- Function: spreads a plunger's push over six springs that press a heated head down.
- Centre: the plunger's 13.95 mm shoulder bears on top; its M10 stud passes through to a nut below.
- Springs: six, 16.5 mm outside diameter, pushing up from below on a 52 mm radius, at 30°, 90° and so on.
- An M8 guide screw stands in each spring and must slide freely through the plate. When the head is lifted it hangs on these screws' 14 mm heads.
- Two M8 hexagon bolts, 13 mm across flats, sit below at 56 mm radius, at 0° and 180°. They must come out upward with the plate in place.
- Load: 254 N per spring, 327 N at most, 150 times a day.
- Warm, dry air. Yearly need: 10,000.

A flat plate does this job, so it is pierced and blanked from 5 mm S355 and powder-coated.

The worst bending is across a diameter between the springs. Three springs at 327 N give 34 N·m; the section there is 83.5 mm wide net, or 348 mm³, so the stress is 98 MPa.

The outline has six lobes reaching 62 mm, one for each spring. Between them the edge is scooped in to 47 mm. Two scoops lie over the head bolts at 56 mm, so a bolt head with its 7.5 mm corner radius passes upward.

The guide holes are 9 mm for 8 mm screws, which lets the head tilt a little without jamming. The centre hole is 10.5 mm and leaves a ring for the plunger's shoulder.

The model, in CadQuery:

```python
"""Spring plate."""

from math import cos, radians, sin
import cadquery as cq

PLATE_T = 5
SPRING_R = 52
LOBE_R = 10
WAIST_R = 47
STUD_HOLE = 10.5
GUIDE_HOLE = 9
SPRINGS = [(SPRING_R * cos(radians(a)), SPRING_R * sin(radians(a))) for a in range(30, 360, 60)]

waists = (
    cq.Workplane("XY")
    .polarArray(WAIST_R + 30, 0, 360, 6)
    .circle(30)
    .extrude(PLATE_T)
)

plate = (
    cq.Workplane("XY")
    .circle(SPRING_R + LOBE_R)
    .extrude(PLATE_T)
    .cut(waists)
    .edges("|Z")
    .fillet(LOBE_R - 1)
)
plate = plate.faces(">Z").workplane(origin=(0, 0, 0)).hole(STUD_HOLE)
plate = plate.faces(">Z").workplane(origin=(0, 0, 0)).pushPoints(SPRINGS).hole(GUIDE_HOLE)

result = plate
```
